Needed 200 times a year, this part carries 5.3 N m from a gearmotor to a rover's wheel, and a 500 N shock at the wheel's middle. Distances run from the gearbox's face: its 8 mm shaft, which bears a side load of 80 N at 10 mm, is 20 mm long, with a flat 3 mm off the axis over the last 15 mm and a retaining ring that ends at 2.9 mm; a 15 x 9 mm bearing starts at 95 mm, and a hub with a 12 mm bore, keyed 4 x 4 x 12 mm, lies from 104 to 120 mm, with the wheel's middle at 115. An M10 washer and lock nut must clamp the hub against the bearing's inner ring, the whole slides in from the wheel's side through a 20 mm bore, and the joint to the shaft can be reached only from above, up to 45 mm out.

Working outwards from the gearbox, the axle starts at 3.5 mm, clear of the shaft's ring. Its 18 mm end is bored 8 mm for 18 mm, and two M5 set screws, 7 and 14 mm from that end, bear on the flat. They carry the torque, and the bearing holds the axle in. But a single bearing can't keep the axle in line: the gearbox's shaft steadies its inner end, and the shock loads that shaft with 500 N × 15.5 mm / 89.5 mm = 87 N. That is 7 N over what it bears, if only for a moment, so the gearbox's maker must allow it before the axle is made.

It is turned from S355, 131.5 mm long, and plated in black zinc, all but the bearing's journal: the layer would add 0.01 mm or more to its diameter, and its k5 fit spans only 0.008 mm. The middle is waisted to 14 mm. An 18 mm collar stops the inner ring on a 15.01 mm journal; then come the 11.98 mm hub seat and the M10 thread. Journal and seat each end short of the part they carry, so the nut clamps hub and ring and not a shoulder.

The shock bends the key seat's inner end by 500 N × 9.75 mm = 4.9 N m, about 40 MPa. The thread relief is 7.7 mm, which limits the nut to 15 N m: some 7.5 kN, or 160 MPa in tension.

The model, in CadQuery:

```python
"""Axle. Bored for the gearbox's 8 mm shaft, whose flat its two set screws bear on; the key lies in line with them.

z = 0 is the bored end, 3.5 mm out from the gearbox's face, and +z points to the wheel.
MOTOR_X, HUB_X, HUB_END, BEARING_X and AXLE_X count from the rover's middle.
"""

import cadquery as cq

TRACK = 490
MOTOR_X = 130
SHAFT_D = 8
RIM_T = 2
HUB_T = 4
HUB_X = TRACK / 2 - RIM_T - HUB_T
HUB_BORE = 12
HUB_NOSE_L = 5
HUB_PILOT_L = 7
HUB_END = HUB_X + HUB_T + HUB_PILOT_L
KEY_W = 4
KEY_L = 12
KEY_SEAT = 3.5
KEY_SEAT_W = KEY_W - 0.02  # P9
BEARING_BORE = 15
BEARING_W = 9
BEARING_X = HUB_X - HUB_NOSE_L - BEARING_W
AXLE_X, AXLE_D, AXLE_CHAMFER = MOTOR_X + 3.5, 18, 0.5
WAIST_D, WAIST_FROM, WAIST_TO, WAIST_RUN = 14, 24, 82, 5
JOURNAL_D, JOURNAL_AT = BEARING_BORE + 0.01, BEARING_X - AXLE_X  # k5
HUB_SEAT_D, HUB_SEAT_AT = HUB_BORE - 0.02, JOURNAL_AT + BEARING_W - 0.5  # journal and seat end short, so that the nut clamps hub and inner ring
THREAD_D = 10
THREAD_AT = HUB_END - 1 - AXLE_X
THREAD_L = 16
RELIEF_D = 7.7
RELIEF_L = 2.5
AXLE_L, KEY_AT = THREAD_AT + THREAD_L, (HUB_SEAT_AT + THREAD_AT) / 2
AXLE_BORE_L, AXLE_DRILL, AXLE_DRILL_L = 18, 7.8, 19
DRILL_POINT = 0.3  # of the diameter
SET_SCREW = 5
DRIVE_SCREWS = (7, 14)

body, waist = AXLE_D / 2, WAIST_D / 2
section = [
    (SHAFT_D / 2, AXLE_CHAMFER),
    (SHAFT_D / 2 + AXLE_CHAMFER, 0),
    (body - AXLE_CHAMFER, 0),
    (body, AXLE_CHAMFER),
    (body, WAIST_FROM),
    (waist, WAIST_FROM + WAIST_RUN),
    (waist, WAIST_TO - WAIST_RUN),
    (body, WAIST_TO),
    (body, JOURNAL_AT),
    (JOURNAL_D / 2, JOURNAL_AT),
    (JOURNAL_D / 2, HUB_SEAT_AT - AXLE_CHAMFER),
    (JOURNAL_D / 2 - AXLE_CHAMFER, HUB_SEAT_AT),
    (HUB_SEAT_D / 2, HUB_SEAT_AT),
    (HUB_SEAT_D / 2, THREAD_AT - AXLE_CHAMFER),
    (HUB_SEAT_D / 2 - AXLE_CHAMFER, THREAD_AT),
    (RELIEF_D / 2, THREAD_AT),
    (RELIEF_D / 2, THREAD_AT + RELIEF_L),
    (THREAD_D / 2, THREAD_AT + RELIEF_L),
    (THREAD_D / 2, AXLE_L - (THREAD_D - RELIEF_D) / 2),
    (RELIEF_D / 2, AXLE_L),
    (0, AXLE_L),
    (0, AXLE_DRILL_L + DRILL_POINT * AXLE_DRILL),
    (AXLE_DRILL / 2, AXLE_DRILL_L),
    (AXLE_DRILL / 2, AXLE_BORE_L),
    (SHAFT_D / 2, AXLE_BORE_L),
]
axle = cq.Workplane("XZ").polyline(section).close().revolve(360, (0, 0, 0), (0, 1, 0))

key_seat = (
    cq.Workplane("XZ", origin=(0, KEY_SEAT, 0))
    .center(0, KEY_AT)
    .slot2D(KEY_L, KEY_SEAT_W, 90)
    .extrude(-KEY_W)
)
screw_holes = (
    cq.Workplane("XZ")
    .pushPoints([(0, z) for z in DRIVE_SCREWS])
    .circle(SET_SCREW / 2)
    .extrude(-AXLE_D)
)

result = axle.cut(key_seat).cut(screw_holes)
```
